A gauge needle has to be joined to its motor and its bright hub hidden. Measure heights from the dial's face.

The motor's steel shaft is 1.0 mm across, plain, and ends at 1.7 mm. The dial has an 8 mm hole round it, through which LEDs light the needle from below; leave that light as free as you can. The window is at 6.2 mm. Keep at least 0.8 mm from both window and dial face.

The needle is clear polycarbonate. Its hub is 8.1 ±0.045 mm across, from 2.4 to 4.0 mm height, with a 3.2 mm hole. Its blade is 2 mm wide at the root. A 7 mm pad reaches down to 1.6 mm.

The joint must carry the 4 N mm that the motor can hold, after heat at 70 °C, and set its own height at assembly. Annual need: 20,000, from moulds without slides.

Both joints are press fits, so the material must bear lasting strain. Acetal does this better than clear plastics, which craze. It is injection moulded in black.

The stem is only 2.7 mm thick at its end, to leave the light free, and reaches 1.3 mm below the dial's face for grip. Its bore is 0.95 ±0.03 mm, 0.02 to 0.08 mm tight over 2.8 mm. If heat relaxes an estimated 28 MPa to 7 MPa, it still holds 7 × 0.2 × π × 1 × 2.8 × 0.5 = 6 N mm. The strain is 5% at nominal, so slip and cracks must be tested after a hot soak.

Above the bore a 0.8 mm core leaves a step that stops on the shaft's end. The cap's body then spans 1.0 to 5.2 mm, 1 mm clear at both sides.

The needle's hub sits in an 8.0 mm seat behind a 0.08 mm bead. A 2.1 mm notch, open to the rim, lets the blade out without a slide.

The part in CadQuery (millimetres):

```python
"""Hub cap. Carries the needle, and hides its light. Acetal, because clear plastics craze when pressed on a shaft."""

import cadquery as cq

DRAFT = 1
THIN_WALL = 1.2
ROOT_R = 0.4
NEEDLE_ROOT = 2
NEEDLE_Z, NEEDLE_T = 2.4, 1.6
HUB_D = 8
CAP_D, CAP_DRAFT = 10.5, 3
CAP_Z, CAP_BEAD, STEM_D, BORE_L, CORE_D = 1, 0.08, 2.7, 3, 0.8
SHAFT_PRESS = 0.05
LEAD_IN = 0.2
SHAFT_D = 1
SHAFT_TOP = 1.7


def level(z):
    return cq.Workplane("XY", origin=(0, 0, z))


depth = NEEDLE_Z + NEEDLE_T - CAP_Z
cap = level(CAP_Z).circle(CAP_D / 2).extrude(depth + THIN_WALL, taper=CAP_DRAFT)
cap = cap.faces(">Z").edges().fillet(0.4)

# seat for the hub, with a bead that closes under it
r = HUB_D / 2
seat = (
    cq.Workplane("XZ")
    .polyline([(0, CAP_Z), (r + 0.1, CAP_Z), (r - CAP_BEAD, NEEDLE_Z - 0.4), (r - CAP_BEAD, NEEDLE_Z - 0.1), (r, NEEDLE_Z),
               (r, CAP_Z + depth), (0, CAP_Z + depth)])
    .close()
    .revolve(360, (0, 0, 0), (0, 1, 0))
)
cap = cap.cut(seat)

# notch for the blade
notch = level(CAP_Z).rect(NEEDLE_ROOT + 0.1, CAP_D, centered=(True, False)).extrude(depth)
cap = cap.cut(notch)

# stem
stem = level(SHAFT_TOP - BORE_L).circle(STEM_D / 2).extrude(CAP_Z + depth - SHAFT_TOP + BORE_L, taper=-DRAFT / 2)
cap = cap.union(stem)
stem_root = cq.selectors.BoxSelector(
    (-STEM_D, -STEM_D, CAP_Z + depth - 0.1), (STEM_D, STEM_D, CAP_Z + depth + 0.1), boundingbox=True
)
cap = cap.edges("%CIRCLE").edges(stem_root).fillet(ROOT_R / 2)

# press bore, cored on up to the roof so that the face doesn't sink
bore = level(SHAFT_TOP - BORE_L).circle((SHAFT_D - SHAFT_PRESS) / 2).extrude(BORE_L)
core = level(SHAFT_TOP).circle(CORE_D / 2).extrude(CAP_Z + depth - SHAFT_TOP)
cap = cap.cut(bore).cut(core)
cap = cap.faces("<Z").edges(cq.selectors.RadiusNthSelector(0)).chamfer(LEAD_IN)

result = cap
```
